- Closes the outer side of a robotic mower's drive wheel against mud, and gives the wheel its spoked look.
- Datum: the wheel's middle plane; outward is positive, in mm.
- It sits inside a ring on the wheel, 98.3 in radius at 7 and 98.7 at 21. The wheel's flat web, 3 thick, has its outer face at 7 and five 4.4 holes on a 46 radius, 72° apart. The web's back is open for a screwdriver before the wheel is mounted.
- A removable centre cap of 32 diameter snaps in, and catches behind an edge at 13.5. The wheel's screw and its 30 washer lie under it.
- The tyre's flank is at 21; the machine's widest point, just ahead of the wheel, is at 36.
- Sun, rain, stones and kerbs.
- Needed: 100,000 a year.

The cover is seen all day in the sun, so it is ASA, coloured through and injection moulded, with the gate on the hidden rim.

A shallow dish of 98 mm radius fits the ring with 0.4 mm to spare at its edge. Its face stands at 26, which is 5 mm outside the tyre and 10 mm inside the machine's widest point. The wall is 2.2 mm throughout: the back follows every pocket, so there are no thick spokes to sink.

Five deep pockets reach down to 15 between the screws. Their backs at 12.8 stay 5.8 mm clear of the web. Five shallower triangles, in line with the screws, fork the spokes. Pocket walls slope by 14° to 17°, so they release easily.

Five bosses stand on the web. Screws 4 × 12 come from behind, pass the 3 mm web and hold over 9 mm, so none shows. A collar with a 32 mm bore ends at 13.5 and gives the cap its catching edge.

CAD program (CadQuery, mm):

```python
"""Wheel cover."""

import math
import cadquery as cq

RIB_DRAFT = math.tan(math.radians(0.7))
PILOT = 0.8
TYRE_HALF = 21
HUB_FACE = 7
COVER_R, COVER_FACE, SPOKES = 98, 26, 5
POCKET = [(21, 0, 3), (39, 16, 4), (83, 10, 4)]
FORK_WINDOW = [(58, 0, 3), (82, 27, 2), (87, 0, 60)]
CAP_D, COVER_SCREW_R = 32, 46
CAP_CATCH = 13.5


def both(half):
    """An outline from its left half."""
    return half + [(c[0], -c[1], *c[2:]) for c in half[::-1] if c[1]]


def polar(r, angle):
    return r * math.cos(math.radians(angle)), r * math.sin(math.radians(angle))


def outline(corners, z=0.0, inset=0.0):
    """A closed wire at height z round corners (x, y, radius), drawn in by inset."""
    points = [cq.Vector(c[0], c[1], z) for c in corners]
    hand = math.copysign(1, sum(a.cross(b).z for a, b in zip(points, points[1:] + points[:1])))
    turns = []
    for k, (point, corner) in enumerate(zip(points, corners)):
        a = (point - points[k - 1]).normalized()
        b = (points[(k + 1) % len(points)] - point).normalized()
        point = point + cq.Vector(-a.y - b.y, a.x + b.x, 0) * (hand * inset / (1 + a.dot(b)))
        if len(corner) > 2 and corner[2]:
            angle = math.atan2(a.cross(b).z, a.dot(b))
            r = corner[2] - inset
            back = r * abs(math.tan(angle / 2))
            middle = point + (b - a).normalized() * (r / math.cos(angle / 2) - r)
            turns.append((point - a * back, middle, point + b * back))
        else:
            turns.append((point,))
    edges = []
    for turn, following in zip(turns, turns[1:] + turns[:1]):
        if len(turn) == 3:
            edges.append(cq.Edge.makeThreePointArc(*turn))
        edges.append(cq.Edge.makeLine(turn[-1], following[0]))
    return cq.Wire.assembleEdges(edges)


def dished(corners, z0, z1, draft, inset, radius):
    """A body that narrows by draft from z0 down to z1, where its end is rounded all round."""
    end = inset + draft * abs(z1 - z0)
    corners = [(x, y, max(r, end + 1.2 * radius)) for x, y, r in corners]
    body = cq.Solid.makeLoft([outline(corners, z0, inset), outline(corners, z1, end)], True)
    return cq.Workplane(obj=body).faces("<Z").edges().fillet(radius)


def turned(profile):
    """A round body from its half section (r, z, corner radius)."""
    section = outline(profile).moved(cq.Location(cq.Plane.XZ()))
    return cq.Workplane("XZ").add(section).toPending().revolve(360, (0, 0, 0), (0, 1, 0))


def peg(d, z0, z1, draft=0.0):
    """A cylinder, or a cone that narrows by draft from z0 toward z1."""
    return turned([(0, z0), (d / 2, z0), (d / 2 - draft * abs(z1 - z0), z1), (0, z1)])


def pilot(screw, mouth, floor):
    """The cored hole for a thread-forming screw, with its lead-in."""
    way, bore = math.copysign(0.5, mouth - floor), PILOT * screw / 2
    return turned([(0, floor), (bore - abs(mouth - floor) * 0.01, floor), (bore, mouth - way),
                   (bore + 1, mouth + way), (0, mouth + way)])


def placed(body, points):
    """Copies of an upright body at points."""
    copies = cq.Workplane("XY")
    for x, y in points:
        copies.add(body.translate((x, y, 0)))
    return copies


COVER_SCREWS = [polar(COVER_SCREW_R, 90 + 360 * k / SPOKES) for k in range(SPOKES)]

wall, edge = 2.2, TYRE_HALF - 0.5


def dish(d):
    """The plain cover, drawn in by d."""
    return turned([(0, COVER_FACE - d), (30, COVER_FACE - d, 60), (89, COVER_FACE - 2.5 - d, 8),
                   (COVER_R - 0.3 - d, edge - d * 0.6, d / 2), (COVER_R - d, 12 - d), (0, 12 - d)])


def dents(d):
    """The pockets and fork windows, grown by d."""
    tools = cq.Workplane("XY")
    for plan, floor, draft, flare, start in ((POCKET, 15, 0.3, 0.6, -90), (FORK_WINDOW, 19.5, 0.25, 0.8, 90)):
        dent = dished(both(plan), COVER_FACE + 1, floor - d, draft, -d - flare, (wall + d) / 2)
        for k in range(SPOKES):
            tools.add(dent.rotate((0, 0, 0), (0, 0, 1), start + 360 * k / SPOKES))
    return tools


# the hollow behind the face, rounded where the backs of the dents enter it
backs = dents(wall)
dent_backs = cq.Compound.makeCompound(backs.vals())


def on_rim(e):
    middle = cq.Vertex.makeVertex(*e.positionAt(0.5).toTuple())
    return e.BoundingBox().zmin > 20 and dent_backs.distance(middle) < 0.002


room = dish(wall).cut(backs, clean=False).edges().filter(on_rim).fillet(wall / 2)

cover = dish(0).cut(room).cut(dents(0))
cover = cover.union(peg(CAP_D + 4, COVER_FACE - 1, CAP_CATCH, draft=RIB_DRAFT))
cover = cover.cut(peg(CAP_D, CAP_CATCH - 1, COVER_FACE + 1, draft=-RIB_DRAFT))

# screw bosses that stand on the wall at root, cored down to it
screw, root = 4, COVER_FACE - wall - 0.6
cover = cover.union(placed(peg(2 * screw + 0.5, HUB_FACE, root + 0.5, draft=-RIB_DRAFT), COVER_SCREWS))
cover = cover.cut(placed(pilot(screw, HUB_FACE, root), COVER_SCREWS))

result = cover
```
